Design the end piece of a robot arm, between its last joint and the gripper.

- Datum: the joint's face, z = 0; 0° is the gripper's pin hole, seen from the gripper.
- Gripper side: ISO 9409-1-50-4-M6, with a 63 mm boss, a 31.5 mm H7 recess, four M6 on a 50 mm circle at 45° and so on, and a 6 mm pin hole on that circle. The face lies at z = 33.65.
- Joint side: a 54.9 mm pilot, 3 mm high; eight M3 screws on a 64 mm circle, from 22.5° every 45°, reaching 5.5 mm in; two 3 mm dowels on that circle at 171 and 351°.
- Inside: a 53 mm round circuit board, its upper face at z = 17, held by M3 screws through 3 mm spacers on a 40 mm circle at 90 and 270°.
- At 0°, z = 14: a radial M8x1 socket with a 7x1 O-ring on its neck.
- Load: 5 kg; up to 46 N m about the axis.
- IP54, touched by people. 3,000 a year.

This piece is a standard gripper face on a closed pot that shelters a board. I turn it from 6061-T6, mill it from both faces and the side, tumble it to break the edges and anodise it.

The outside is 75 mm. A 55 mm bore, 20 mm deep, takes both the joint's pilot and the board, and leaves a 10 mm wall for the M3 threads and dowels. At 46 N m each dowel bears 46 / 0.064 = 720 N, or about 40 MPa over its 6 mm of depth.

Every hole in the gripper face is blind, so mist can't reach the board. The M6 threads are 8 mm deep, and their drill tips stop about 2 mm above the pot.

The socket needs a flat seat, so a flat is milled 34.5 mm from the axis, leaving a 7 mm wall. An 8.5 mm counterbore, 1.5 mm deep, holds the O-ring, and the socket's collar tightens onto metal around it.

CAD program (FreeCAD, mm):

```python
"""Tool flange."""

import math

import FreeCAD as App
import Part
from FreeCAD import Vector

TOOL_REACH = 82.3


class Size:
    """One size of joint module. Its z runs from the output face to the cap, and its port looks along +x."""

    def __init__(self, axis_z, bolt_r, bolt_angles, dowel, dowel_angles, pilot_r):
        self.axis_z = axis_z  # the port's axis
        self.bolt_r = bolt_r
        self.bolt_angles = bolt_angles  # hexagon screws in keyholes
        self.dowel = dowel  # diameter, length
        self.dowel_angles = dowel_angles
        self.pilot_r = pilot_r


LEAD = 0.5  # lead-in chamfer
PITCH = {2: 0.4, 3: 0.5, 4: 0.7, 6: 1, 8: 1.25}
TAP_DRILL = {2: 1.6, 3: 2.5, 4: 3.3, 6: 5, 8: 6.8}
THREAD_DEPTH = {3: 6.5, 4: 8.5, 6: 8, 8: 22}
DOWEL_PROUD = 2
TOOL_R, TOOL_BOSS_R, TOOL_BOSS_H, TOOL_RECESS_R, TOOL_RECESS = 37.5, 31.5, 6.5, 15.75, 6
TOOL_BOLT_R, TOOL_BOLT_ANGLES, TOOL_PIN_D, TOOL_PIN_DEPTH = 25, (45, 135, 225, 315), 6, 6.5
SOCKET_X = 34.5
SOCKET_Z = 14
SOCKET_FLAT_H = 13
SOCKET_D = 8
SOCKET_GLAND_D = 8.5
SOCKET_MOUTH_D = 9
SOCKET_GLAND = 1.5
TOOL_FLOOR_Z = 20
TOOL_SCREW_Y = 20
SMALL = Size(
    axis_z=48.65, bolt_r=32, bolt_angles=tuple(22.5 + a for a in range(0, 360, 45)),
    dowel=(3, 8), dowel_angles=(9, 189), pilot_r=27.5)
TOOL_H = TOOL_REACH - SMALL.axis_z


def polar(r, angle, z=0):
    return Vector(r * math.cos(math.radians(angle)), r * math.sin(math.radians(angle)), z)


def circle_of(r, angles, z=0):
    return [polar(r, a, z) for a in angles]


def half_section(*corners):
    """The section of a round piece on XZ. A corner is (r, z) or (r, z, chamfer)."""
    sharp = [Vector(c[0], 0, c[1]) for c in corners]
    points = []
    for i, (r, z, *edge) in enumerate(corners):
        if edge:
            for neighbour in (sharp[i - 1], sharp[(i + 1) % len(sharp)]):
                points.append(sharp[i] + (neighbour - sharp[i]).normalize() * edge[0])
        else:
            points.append(sharp[i])
    return Part.Face(Part.makePolygon(points + points[:1]))


def revolved(section):
    return section.revolve(Vector(0, 0, 0), Vector(0, 0, 1), 360)


def drill_depth(d):
    return THREAD_DEPTH[d] + 2 * PITCH[d]


def tapped_hole(d):
    """A blind thread from z = 0 down, with its drilled run-out."""
    core, tapped, drilled = TAP_DRILL[d] / 2, THREAD_DEPTH[d], drill_depth(d)
    return revolved(half_section((0, 0), (d / 2, 0), (d / 2, -tapped), (core, -tapped), (core, -drilled), (0, -drilled - 0.6 * core)))


def dowel_seats(m):
    """Two dowels clock each connection and carry its torque. Their holes, from z = 0 down"""
    return [Part.makeCylinder(m.dowel[0] / 2, m.dowel[1], p)
            for p in circle_of(m.bolt_r, m.dowel_angles, DOWEL_PROUD - m.dowel[1])]


def tool_flange_section():
    shoulder = TOOL_H - TOOL_BOSS_H
    return half_section(
        (0, TOOL_FLOOR_Z), (SMALL.pilot_r, TOOL_FLOOR_Z), (SMALL.pilot_r, 0, LEAD), (TOOL_R, 0, LEAD), (TOOL_R, shoulder, 1),
        (TOOL_BOSS_R, shoulder), (TOOL_BOSS_R, TOOL_H, LEAD), (TOOL_RECESS_R, TOOL_H, LEAD),
        (TOOL_RECESS_R, TOOL_H - TOOL_RECESS), (0, TOOL_H - TOOL_RECESS))


piece = revolved(tool_flange_section())

# Tool side
holes = [tapped_hole(6).translated(p) for p in circle_of(TOOL_BOLT_R, TOOL_BOLT_ANGLES, TOOL_H)]
holes.append(Part.makeCylinder(TOOL_PIN_D / 2, TOOL_PIN_DEPTH, Vector(TOOL_BOLT_R, 0, TOOL_H - TOOL_PIN_DEPTH)))
piece = piece.cut(holes)

# Joint side, drawn from z = 0 down and turned over
holes = [tapped_hole(3).translated(p) for p in circle_of(SMALL.bolt_r, SMALL.bolt_angles)
         + circle_of(TOOL_SCREW_Y, (90, 270), -TOOL_FLOOR_Z)]
holes += dowel_seats(SMALL)
piece = piece.cut([h.rotated(Vector(0, 0, 0), Vector(1, 0, 0), 180) for h in holes])

# Socket, from its flat inwards
socket, inwards = Vector(SOCKET_X, 0, SOCKET_Z), Vector(-1, 0, 0)
piece = piece.cut(Part.makeBox(5, 2 * TOOL_R, SOCKET_FLAT_H, Vector(SOCKET_X, -TOOL_R, SOCKET_Z - SOCKET_FLAT_H / 2)))
piece = piece.cut(Part.makeCylinder(SOCKET_D / 2, 10, socket, inwards))
piece = piece.cut(Part.makeCylinder(SOCKET_GLAND_D / 2, SOCKET_GLAND, socket, inwards))
piece = piece.cut(Part.makeCone(SOCKET_MOUTH_D / 2, 0, SOCKET_MOUTH_D / 2, socket, inwards))

result = piece.removeSplitter()
Part.show(result)
```
